In the level end of a gantry's bridge, a lower and an upper chord run one above the other, and need a prop between them on each side of the machine.

Datum: the lower chord's top face, which is 60 mm wide over its rounded edges. The upper chord's underside is 290 mm above it. A bolted joint under the upper chord takes up 24 mm of that: a pad, a shim, and a plate 140 × 60 mm that is welded on top of the prop. The joint's two M10 bolts are 50 mm to each side of the prop's middle, along the chord, and go in from below with a socket.

Allow 4 kN in compression, about the weight of the whole bridge. Outdoors, painted. 80 a year.

What remains between the chord and the joint's plate is 266 mm, so this is a short column with little load. A piece of S235 square tube, 60 × 60 × 3 mm, sawn square at both ends, does it.

Sixty millimetres matches the width of the chord and of the plate, so the tube's sides lie flush with theirs and are welded along the edges. It also leaves 20 mm from the tube's side to each bolt's axis, enough for an M10 head and a thin socket.

The wall has about 670 mm² of section, so 4 kN gives 6 MPa. Buckling is no concern at a length of under five widths. A thinner wall would carry the load too, but 3 mm welds without burning through.

The model, in build123d:

```python
"""Truss upright. It is drawn lying along x; its foot, which stands on the lower chord's top face, is at x = 0."""

import math
from collections import namedtuple
from build123d import *

def sin(a):
    return math.sin(math.radians(a))


def cos(a):
    return math.cos(math.radians(a))


def heading(dx, dy):
    return math.degrees(math.atan2(dy, dx))


Member = namedtuple("Member", "section length start end place")


def member(section, a, b, cut_a=None, cut_b=None):
    """A tube whose axis runs from a to b in a plane. Its ends are sawn along lines at the angles cut_a and cut_b, or square."""
    angle = heading(b[0] - a[0], b[1] - a[1])
    start, end = [0 if cut is None else (angle - cut) % 180 - 90 for cut in (cut_a, cut_b)]
    return Member(section, math.dist(a, b), start, end, Location((*a, 0), (0, 0, angle)))


def length_of(section, length):
    return member(section, (0, 0), (length, 0))


CHORD = (100, 60, 4, 6)
STRUT = (60, 60, 3, 5)
HEIGHT = 4800
SHIM_T = 2  # the gap that is left between two weldments, and packed as found
UPPER_KINK = (1870, HEIGHT - CHORD[0] / 2)
LOWER_KINK = (1910, 4360)
STRUT_CAP_T = 10
STRUT_PAD_T = 12
STRUT_HEAD = STRUT_CAP_T + SHIM_T + STRUT_PAD_T
UPRIGHT = length_of(STRUT, UPPER_KINK[1] - LOWER_KINK[1] - CHORD[0] - STRUT_HEAD)
m = UPRIGHT

depth, width, wall, radius = m.section
with BuildPart() as tube:
    with BuildSketch(Plane.YZ.offset(-depth)):
        RectangleRounded(depth, width, radius)
        if radius > wall:
            RectangleRounded(depth - 2 * wall, width - 2 * wall, radius - wall, mode=Mode.SUBTRACT)
        else:
            Rectangle(depth - 2 * wall, width - 2 * wall, mode=Mode.SUBTRACT)
    extrude(amount=m.length + 2 * depth)
    split(bisect_by=Plane((0, 0, 0), z_dir=(cos(m.start), -sin(m.start), 0)), keep=Keep.TOP)
    split(bisect_by=Plane((m.length, 0, 0), z_dir=(cos(m.end), -sin(m.end), 0)), keep=Keep.BOTTOM)

result = tube.part
```
